Vacuum, 70 kPa below atmosphere, has to pass from a fixed barrel into a shaft that turns at up to 120 rpm. Please design the bush between them. It must not rub, as the spindle works in a cleanroom at 20 to 24 °C. Some leak is allowed, but it must be fed with room air and not drawn through the greased bearings.

Heights are from the lower bearing's top face:
- The upper bearing's underside is at 20.5 mm. A spring pushes its outer ring down, and nothing may take that load off the balls.
- The barrel's bore is 22 H6, the bearings' own. The vacuum port opens into it at 5 mm and room air at 17.1 mm.
- The shaft is 12.96 h5, with a 2 mm wide groove at 10.1 mm that leads to the chuck.

The bush slides onto the shaft from above. Both bearings' outer rings are open inside 14.4 mm. We build 60 spindles a year, with one bush each.

A seal that may not rub has to be a narrow gap. The 13 H6 bore leaves 0.020 to 0.030 mm a side on the shaft, over 8 mm above and below its groove. PEEK is chosen because a chance touch will not gall the steel. Over 4 K its bore changes by only 47e-6 x 13 x 4 = 0.002 mm.

The outside, 21.99 js6, has at most 0.015 mm of play a side, less than the smallest gap. It is turned in one chucking with the bore, so that they run true.

Two O-ring grooves, 19.6 mm across, squeeze a 1.5 mm cord by 0.3 mm. The gallery between them joins the port to two 1.6 mm cross holes at the shaft's groove. A third groove takes in room air, and two 1.5 mm ducts carry it to shallow recesses at both ends, where the gap draws it.

At 20.2 mm long, the bush leaves the upper bearing 0.3 mm to follow its spring. A 0.3 mm chamfer leads the lower end onto the shaft.

The part in CadQuery (millimetres):

```python
"""Seal bush. Centred by the bearings' bore. The gallery between its two O-rings feeds the shaft's groove, and the narrow gaps on both sides of that are the rotary vacuum seal.
Two ducts bring room air from the breather groove to both ends.
The origin is the bush's middle, 10.1 above the lower bearing's top face, and Z points down: a height h above that face is at z = 10.1 - h."""

from math import cos, radians, sin
import cadquery as cq


def polar(r, angle):
    return (r * cos(radians(angle)), r * sin(radians(angle)))


def circle_of(r, count, start):
    return [polar(r, start + 360 * k / count) for k in range(count)]


BEARING_D = 22
SHOULDER_D = 18
LAND_D = 13
PORT_D = 1.6
VACUUM_ANGLE = 310
SEAL_D = BEARING_D - 0.01  # a pilot in the bearings' own bore
SEAL_HALF = 10.1
SEAL_RECESS = 0.5
SEAL_LEAD_IN = 0.3
GALLERY = (-1.5, 6)  # along the seal bush from its middle
SEAL_RINGS = (-3.5, 8)
RING_GROOVE_D = 19.6  # for O-rings 19 x 1.5
RING_GROOVE = 2
BREATHER_GROOVE = (-8.5, -5.5)  # the seal draws its leak from here, and not through the bearings
BREATHER_GROOVE_D = 16
BREATHER_DUCTS = circle_of(8.15, 2, 0)
BREATHER_DUCT_D = 1.5


def disc(d, z0, z1, bore):
    return cq.Workplane("XY", origin=(0, 0, z0)).circle(d / 2).circle(bore / 2).extrude(z1 - z0)


part = (
    disc(SEAL_D, -SEAL_HALF, SEAL_HALF, LAND_D)
    .edges(cq.selectors.RadiusNthSelector(-1))
    .chamfer(0.3)
)
for side in (">Z", "<Z"):
    part = (
        part.faces(side)
        .workplane(origin=(0, 0, 0))
        .circle(SHOULDER_D / 2)
        .cutBlind(-SEAL_RECESS)
    )
part = part.edges(cq.selectors.RadiusNthSelector(0)).edges(">Z").chamfer(SEAL_LEAD_IN)

for z in SEAL_RINGS:
    part = part.cut(disc(BEARING_D, z - RING_GROOVE / 2, z + RING_GROOVE / 2, RING_GROOVE_D))
part = part.cut(disc(BEARING_D, *GALLERY, RING_GROOVE_D))
part = part.cut(disc(BEARING_D, *BREATHER_GROOVE, BREATHER_GROOVE_D))

ducts = (
    cq.Workplane("XY")
    .pushPoints(BREATHER_DUCTS)
    .circle(BREATHER_DUCT_D / 2)
    .extrude(SEAL_HALF, both=True)
)
port = (
    cq.Workplane(cq.Plane(origin=(0, 0, 0), xDir=(0, 0, 1), normal=(*polar(1, VACUUM_ANGLE), 0)))
    .circle(PORT_D / 2)
    .extrude(BEARING_D / 2, both=True)
)

result = part.cut(ducts).cut(port)
```
